In the foot of a robot's welded aluminium mast there is an open window with an air pump in it, and above that the mast must stay dry. Wanted is the partition between the two. Measure from the inner face of the mast's front wall, on the centre line: two square legs stand at the sides, with their inner faces at x = ±33 mm and their rear faces 25 back. The window's upper edge is 2 mm below the partition's top. A removable rear panel has a level part that lies on the partition and begins 31 mm back. A 4 mm air hose rises at x = 22, 21 back, through a rubber seal made for a 9 mm hole. It carries nothing but the hose's tug, in damp air, and 60 are made a year.

With no load to speak of, a flat plate is enough: 5052-H32, 2 mm thick, which can be welded to the mast's wall and legs and coated with them. That thickness also brings its underside level with the window's upper edge, so there is no step to catch water.

It is 66 mm wide, to fit between the legs, and 35 mm deep. That is 10 mm beyond the legs' rear faces, so that the removable panel, which begins 31 mm back, overlaps it by 4 mm. A plate that ended with the legs would leave a 6 mm slot there.

The 9 mm hole for the hose's seal lies 11 mm from the leg, which leaves 6.5 mm of metal beside it. The laser cuts outline and hole in one go.

CAD program (build123d, mm):

```python
"""Mast floor. Closes the mast over its window, between the legs.

The origin is the mast's middle, at the plate's underside; y points back, and the front wall's inner face is at y = -45."""

from build123d import *

CUT = Mode.SUBTRACT
MAST_W = 122
MAST_D = 96
MAST_T = 3
LEG = 25
LEG_AT = (MAST_W / 2 - MAST_T - LEG / 2, -MAST_D / 2 + MAST_T + LEG / 2)
BACK_T = 2
MAST_FLOOR_D = 35
PUMP_Y = -8
PUMP_OUTLET = (22, -16, 6)
LINER = (9, 4, 12)
MAST_FLOOR_Y = MAST_T - MAST_D / 2
HOSE_AT = (PUMP_OUTLET[0], PUMP_Y + PUMP_OUTLET[1])

with BuildPart() as floor:
    with BuildSketch():
        with Locations((0, MAST_FLOOR_Y)):
            Rectangle(2 * LEG_AT[0] - LEG, MAST_FLOOR_D, align=(Align.CENTER, Align.MIN))
        with Locations(HOSE_AT):
            Circle(LINER[0] / 2, mode=CUT)
    extrude(amount=BACK_T)

result = floor.part
```
